Closes the top of a travelling column's casing. Heights and depths count from the top front edge of the casing's front sheet.

- Two flat side sheets, 303 mm apart inside, are cut to this part's profile and carry it.
- Under it, a belt drive rises to 25 mm, starting 53 mm behind the front.
- Cables come in from the rear at 74 mm height, so the back stays open there.
- A fixed fascia stands 361 mm behind the front, from 115 to 255 mm up. The column runs along it without touching.
- A moving head passes 15 mm in front of the casing.
- The machine leans 5 degrees back, and the column with it. Heights are measured along the column.
- Chips fall on it, and nothing should be left lying on its front.
- Load: its own weight. 40 a year.

Only its own weight loads this cover, so it is one strip of 2 mm DC01, cut by laser, bent once and welded between the side sheets. It is 303 mm wide, to fill the space between them.

From the front edge it rises at 60 degrees to a height of 239 mm, 138 mm behind the front. The lean leaves 55 degrees to the horizontal, so chips slide off that slope and no tool stays on it. Where the belt drive begins, 53 mm back, the slope is already about 90 mm up, well over the drive's 25 mm.

Behind the bend, a flat top runs back 217 mm, falling 5 degrees with the lean, and ends 6 mm before the fascia, within the fascia's height. The gap is small enough to keep most chips out and leaves the column free to run. There is no rear wall, so the cables come in below.

The lower edge starts flush with the casing's front, so the 15 mm to the head is kept.

CAD program (FreeCAD, mm):

```python
"""Column cap, in the machine's coordinates: x across, y backward, z up along the column.

The brief's datum, the top front edge of the casing's front sheet, lies at y = -480, z = 1823.
"""

import FreeCAD as App
import Part
from FreeCAD import Vector

COVER_T = 2
CASING_X, CASING_Y, CASING_Z = (193, 500), (-480, -125), (-178, 1823)
CAP_Y = -342
CAP_Z = 2062


def span(pair):
    return pair[1] - pair[0]


def fillet_bend(shape, point, radius):
    """Round the edge that runs along x from the point."""
    middle = point + Vector(width / 2, 0, 0)
    edges = [e for e in shape.Edges if e.CenterOfMass.distanceToPoint(middle) < 0.01]
    return shape.makeFillet(radius, edges)


x = CASING_X[0] + COVER_T
width = span(CASING_X) - 2 * COVER_T

# The section of the sheet: its outside runs through these corners, and the inner radius is COVER_T.
back = Vector(x, CASING_Y[1], CAP_Z)
bend = Vector(x, CAP_Y, CAP_Z)
front = Vector(x, CASING_Y[0], CASING_Z[1] + COVER_T / 2)

top_in = Vector(0, 0, -1)
slope_in = Vector(1, 0, 0).cross(front - bend).normalize()
inner_bend = bend + (top_in + slope_in) * (COVER_T / (1 + top_in.dot(slope_in)))

section = Part.Face(Part.makePolygon([
    back,
    bend,
    front,
    front + slope_in * COVER_T,
    inner_bend,
    back + top_in * COVER_T,
    back,
]))
cap = section.extrude(Vector(width, 0, 0))
cap = fillet_bend(cap, bend, 2 * COVER_T)
cap = fillet_bend(cap, inner_bend, COVER_T)

result = cap
Part.show(result)
```
